- Joins the tube of a drone's side arm to its folding hinge.
- Datum: the tube's axis at the hinge block's flat end face, x outward, z up.
- Tube: 30 mm outside, 1 mm wall, starting at x = 5, with a 3.1 mm hole across it, level, at x = 11.5.
- Hinge pin: 6 mm, across, at x = 4, z = −22, in lined bushes of 8 mm outside diameter. The block's cheeks stand 25 mm apart. A 1.5 mm washer goes on one side and a 1 mm bush flange on the other.
- The block's face bears on this part up to z = 18. A wall of the block, 8.5 mm inboard of the pin, must stop the arm when it has swung down 80°. This wall is not parallel to the end face: it leans 5° outward at the top.
- A latch hook, 10 mm wide, drops in at x = 9.1 and reaches down to z = 22. It holds the arm up at rest.
- Leads with a 16 × 8 mm plug pass inside, and bend when the arm folds.
- Load: 106 N upward at x = 477. Outdoors.
- 200 a year.

Thrust puts 50 N m on the hinge, and this part passes it on as a push of at least 1.25 kN at its end face and the same pull at the pin. It is milled from 7075 and anodised.

- The socket is 36 mm outside with a wall of 2.9 mm, and grips 45 mm of tube, one and a half diameters.
- Two M3 screws at x = 25 and 41 close a 2 mm slit below. Two short screws at x = 11.5 enter the tube's cross hole from either side. They set its angle and leave the bore free for the leads.
- Behind the tube the bore narrows to 25 mm, which gives the tube a seat. Its mouth has a 2 mm radius, because the leads fold over it.
- The knuckle is 22 mm wide and bored 8 mm for the bushes. A flat heel on it meets the block's wall at 80°.
- A tooth on top, 10 mm wide and 9 long, rises to z = 26 for the hook.

CAD program (FreeCAD, mm):

```python
"""Side sleeve."""

import math
import FreeCAD as App
import Part
from FreeCAD import Vector

CLEAR = {2.2: 2.6, 2.5: 2.9, 2.9: 3.4, 3: 3.4, 4: 4.5}  # clearance hole for each screw
LEAD_IN = 0.5
RISE = 5
TUBE_D = 30
SOCKET_D = 36
SOCKET_PLAY = 0.15
MOUTH_R = 2
FOLD_PIN = (4, -22)
CHEEK_R = 7.5
KNUCKLE_W, KNUCKLE_END, HEEL, KNUCKLE_RELIEF = 22, 16, 8.5, 8.5
BUSH_D = 8
SIDE_FOLD = 80
SLEEVE_L = 50
SLEEVE_SEAT = 5
SLEEVE_BORE = 25
TUBE_SCREW_X, TUBE_SCREW_SEAT, TUBE_SCREW_PAD = 11.5, 19.5, 8  # short screws clock and keep the tube, and leave its bore to the leads
SLEEVE_CLAMPS, SLIT_START = (25, 41), 19
LUG_W, LUG_Z, CLAMP_Z, SLIT, BLEND_R = 14, -24.5, -19.5, 2, 6.5
TOOTH_L, TOOTH_W, TOOTH_Z = 9, 10, 26
LEFT = Vector(-1, 0, 0)
FORE = Vector(0, 1, 0)
AFT = Vector(0, -1, 0)


def swing(u, v, angle):
    c, s = math.cos(math.radians(angle)), math.sin(math.radians(angle))
    return u * c - v * s, u * s + v * c


def rod(d, at, way, length):
    return Part.makeCylinder(d / 2, length, Vector(*at), way)


def bore(part, d, at, way, depth, lead_in=0.0):
    part = part.cut(rod(d, at, way, depth))
    if lead_in:
        part = part.cut(Part.makeCone(d / 2 + lead_in, d / 2, lead_in, Vector(*at), way))
    return part


def outline(points):
    return Part.Face(Part.makePolygon(points + points[:1]))


def socket_section(d, width, far):
    """A round socket with a rib (width, reach up or down) that blends into it."""
    r, w = d / 2, width / 2
    up = 1 if far > 0 else -1
    y = w + BLEND_R
    center = Vector(0, y, up * math.sqrt((r + BLEND_R) ** 2 - y ** 2))
    on_socket = center * (r / (r + BLEND_R))
    on_rib = Vector(0, w, center.z)
    toward = (on_socket + on_rib) * 0.5 - center
    middle = center + toward * (BLEND_R / toward.Length)
    corner = Vector(0, w, far)
    other = lambda p: Vector(0, -p.y, p.z)
    edges = [
        Part.Arc(other(on_socket), Vector(0, 0, -up * r), on_socket).toShape(),
        Part.Arc(on_socket, middle, on_rib).toShape(),
        Part.LineSegment(on_rib, corner).toShape(),
        Part.LineSegment(corner, other(corner)).toShape(),
        Part.LineSegment(other(corner), other(on_rib)).toShape(),
        Part.Arc(other(on_rib), other(middle), other(on_socket)).toShape(),
    ]
    return Part.Face(Part.Wire(edges))


def clamp_screw_hole(part, x):
    """Clearance in the near jaw, thread in the far one."""
    at = (x, -LUG_W / 2, CLAMP_Z)
    part = part.cut(rod(3, at, FORE, LUG_W + 4))
    part = part.cut(rod(CLEAR[3], at, FORE, LUG_W / 2))
    return part.cut(rod(6.5, at, AFT, 10))


def slit(part, z, start, end, depth):
    r = SLIT / 2
    a, b = Vector(start, r, z), Vector(start, -r, z)
    c, d = Vector(end, -r, z), Vector(end, r, z)
    slot = Part.Wire([
        Part.Arc(a, Vector(start - r, 0, z), b).toShape(),
        Part.LineSegment(b, c).toShape(),
        Part.LineSegment(c, d).toShape(),
        Part.LineSegment(d, a).toShape(),
    ])
    return part.cut(Part.Face(slot).extrude(Vector(0, 0, depth)))


def sleeve(fold_angle):
    px, pz = FOLD_PIN
    heel = lambda u, v: tuple(a + b for a, b in zip(FOLD_PIN, swing(u, v, fold_angle - 90 - RISE)))  # flat on the block when folded
    knuckle_z = math.floor(heel(KNUCKLE_END, -HEEL)[1])
    half_pad = [(TUBE_D / 2 - 1, -11), (TUBE_SCREW_SEAT, -TUBE_SCREW_PAD / 2), (TUBE_SCREW_SEAT, TUBE_SCREW_PAD / 2), (TUBE_D / 2 - 1, 11)]
    pads = half_pad + [(-y, -z) for y, z in half_pad]

    part = socket_section(SOCKET_D, LUG_W, LUG_Z).extrude(Vector(SLEEVE_L, 0, 0))
    for solid in (
        socket_section(SOCKET_D, KNUCKLE_W, knuckle_z).extrude(Vector(KNUCKLE_END, 0, 0)),
        socket_section(SOCKET_D, TOOTH_W, TOOTH_Z).extrude(Vector(TOOTH_L, 0, 0)),
        outline([Vector(0, y, z) for y, z in pads]).extrude(Vector(KNUCKLE_END, 0, 0)),
    ):
        part = part.fuse(solid).removeSplitter()

    under = [(-1, pz), (-1, pz - 15), (KNUCKLE_END + 1, pz - 15), heel(KNUCKLE_END, -HEEL), heel(2.5, -HEEL)]
    part = part.cut(outline([Vector(x, -SOCKET_D, z) for x, z in under]).extrude(Vector(0, 2 * SOCKET_D, 0)))
    part = part.fuse(rod(2 * CHEEK_R, (px, -KNUCKLE_W / 2, pz), FORE, KNUCKLE_W)).removeSplitter()
    for s in (1, -1):
        part = bore(part, 2 * KNUCKLE_RELIEF, (px, s * KNUCKLE_W / 2, pz), Vector(0, s, 0), SOCKET_D)
    part = bore(part, TUBE_D + SOCKET_PLAY, (SLEEVE_L, 0, 0), LEFT, SLEEVE_L - SLEEVE_SEAT, LEAD_IN)
    part = bore(part, SLEEVE_BORE, (SLEEVE_L, 0, 0), LEFT, SLEEVE_L).removeSplitter()
    mouth = [
        e for e in part.Edges
        if isinstance(e.Curve, Part.Circle)
        and abs(e.Curve.Radius - SLEEVE_BORE / 2) < 0.001
        and e.BoundBox.XMax < 0.01
    ]
    part = part.makeFillet(MOUTH_R, mouth)
    part = bore(part, BUSH_D, (px, KNUCKLE_W / 2, pz), AFT, KNUCKLE_W, 0.3)
    part = bore(part, 3, (TUBE_SCREW_X, SOCKET_D, 0), AFT, 2 * SOCKET_D)
    part = slit(part, LUG_Z, SLIT_START, SLEEVE_L + 2, 11)
    for x in SLEEVE_CLAMPS:
        part = clamp_screw_hole(part, x)
    return part.removeSplitter()


result = sleeve(SIDE_FOLD)
Part.show(result)
```
